A guide robot's drive wheel hangs on a sprung trailing arm that also carries its gear motor. We need 300 arms a year, for indoor use.

Datum: axle centre on the gearbox face; x runs to the pivot, z to the wheel.
- Pivot at x = 100, in a fork 34.6 wide inside, centred on z = 16. Two bushes, 12 outside, with 1 mm flanges.
- Gearbox: pilot 55 × 2, four M6 threads on a 65 circle at 45°.
- Two 6001 bearings (12 × 28 × 8) carry the shaft, kept in by a 54.5 × 1.5 ring under the pilot.
- The wheel hub starts at z = 38. Toward the arm it is hollow, 13 deep between radii of 17 and 54.
- A 30 mm spring presses down at x = 56, 9 above the axle line. Its 10 mm post passes through the arm, which swings 9° up.
- The floor plate's top lies 17 below the pivot and ends 56 from it. The arm must land there at 8° down.
- Load: 300 N up at the tyre, 40 outboard of z = 16.

The bearings must share one axis with the gearbox pilot, so I mill the arm from a 6061-T6 block and cut bores and outline in one set-up.

Thickness is 32 mm: with two bush flanges that leaves 0.6 mm of play in the fork, and the wheel hub stays 6 mm away. The heads of the motor's screws are 6 mm high too, but they stand at radii of 27.5 to 37.5 mm, in front of the hub's hollow, and so keep 13 mm clear. A 66 mm square boss takes the motor's screw circle. The 28 mm bore ends at a 3 mm lip on the wheel side; on the other side a 55 mm recess, 3.6 deep, takes the ring and the pilot.

The neck is 18 mm high. Its lower edge then meets the plate at 8°, since 56 × tan 8° + 9 / cos 8° = 17. The post's hole is 15 mm for a 10 mm post, and sits 1 mm toward the axle, because the post stays upright while the arm turns about its pivot. It leaves 17 mm of width: 300 N × 55 mm / (17 × 18² / 6) = 18 MPa in bending, with 300 N × 40 mm = 12 N m of twist on top. Radii of 8 mm lead the neck into the boss.

CAD program (FreeCAD, mm):

```python
"""Swing arm."""

import math
import FreeCAD as App
import Part
from FreeCAD import Vector


def sin(degrees):
    return math.sin(math.radians(degrees))


def cos(degrees):
    return math.cos(math.radians(degrees))


def ring(radius, count, start=45):
    return [(radius * cos(start + 360 * k / count), radius * sin(start + 360 * k / count)) for k in range(count)]


CLEAR = {3: 3.4, 4: 4.5, 5: 5.5, 6: 6.6, 8: 9}  # ISO 273 clearance holes
LEAD_IN = 0.5
ARM_T = 32
ARM_BOSS = 66
ARM_NECK = 18
ARM_FILLET = 8
ARM_L, SPRING_ARM, ARM_POST_HOLE = 100, 44, 15  # the arms trail: from the pivot back to the axle, and to the spring
ARM_POST_X = ARM_L - SPRING_ARM - 1  # the hole follows the post as the wheel rises
AXLE_BEARING = 28
ARM_LIP = 3
ARM_LIP_D = 22
MOTOR_HOLES = ring(32.5, 4)
MOTOR_PILOT = 55
ARM_RECESS = 3.6
BUSH_D = 12


def drill(points, d, depth):
    """Holes from the underside, up into the arm."""
    return [Part.makeCylinder(d / 2, depth, Vector(x, y, 0)) for x, y in points]


def through(points, d, reach=10):
    return [Part.makeCylinder(d / 2, 2 * reach, Vector(x, y, -reach / 2)) for x, y in points]


def swing_arm_outline():
    c = ARM_BOSS / 2 - ARM_FILLET
    fx = ARM_BOSS / 2 + ARM_FILLET
    fy = ARM_NECK / 2 + ARM_FILLET
    # centre x, centre y, radius, start angle, end angle; straight lines join the arcs
    arcs = [
        (ARM_L, 0, ARM_NECK / 2, -90, 90),
        (fx, fy, ARM_FILLET, 270, 180),
        (c, c, ARM_FILLET, 0, 90),
        (-c, c, ARM_FILLET, 90, 180),
        (-c, -c, ARM_FILLET, 180, 270),
        (c, -c, ARM_FILLET, 270, 360),
        (fx, -fy, ARM_FILLET, 180, 90),
    ]
    points = [
        [Vector(x + r * cos(a), y + r * sin(a), 0) for a in (start, (start + end) / 2, end)]
        for x, y, r, start, end in arcs
    ]
    edges = []
    for k, p in enumerate(points):
        following = points[(k + 1) % len(points)]
        edges.append(Part.Arc(*p).toShape())
        edges.append(Part.LineSegment(p[2], following[0]).toShape())
    return Part.Face(Part.Wire(edges))


arm = swing_arm_outline().extrude(Vector(0, 0, ARM_T))
arm = arm.cut(through([(0, 0)], ARM_LIP_D, reach=ARM_T))
arm = arm.cut(drill([(0, 0)], AXLE_BEARING, ARM_T - ARM_LIP))
arm = arm.cut(drill([(0, 0)], MOTOR_PILOT, ARM_RECESS))
arm = arm.cut(through([(ARM_L, 0)], BUSH_D, reach=ARM_T))

circles = [e for e in arm.Edges if isinstance(e.Curve, Part.Circle) and len(e.Vertexes) == 1]
rims = [
    e for e in circles
    if abs(e.Curve.Center.z) < 0.01
    or (abs(e.Curve.Center.z - ARM_RECESS) < 0.01 and abs(e.Curve.Radius - AXLE_BEARING / 2) < 0.01)
]
arm = arm.makeChamfer(LEAD_IN, rims)

arm = arm.cut(through(MOTOR_HOLES, CLEAR[6], reach=ARM_T))
arm = arm.cut(
    Part.makeCylinder(ARM_POST_HOLE / 2, 2 * ARM_NECK, Vector(ARM_POST_X, -ARM_NECK, ARM_T / 2), Vector(0, 1, 0))
)

result = arm
Part.show(result)
```
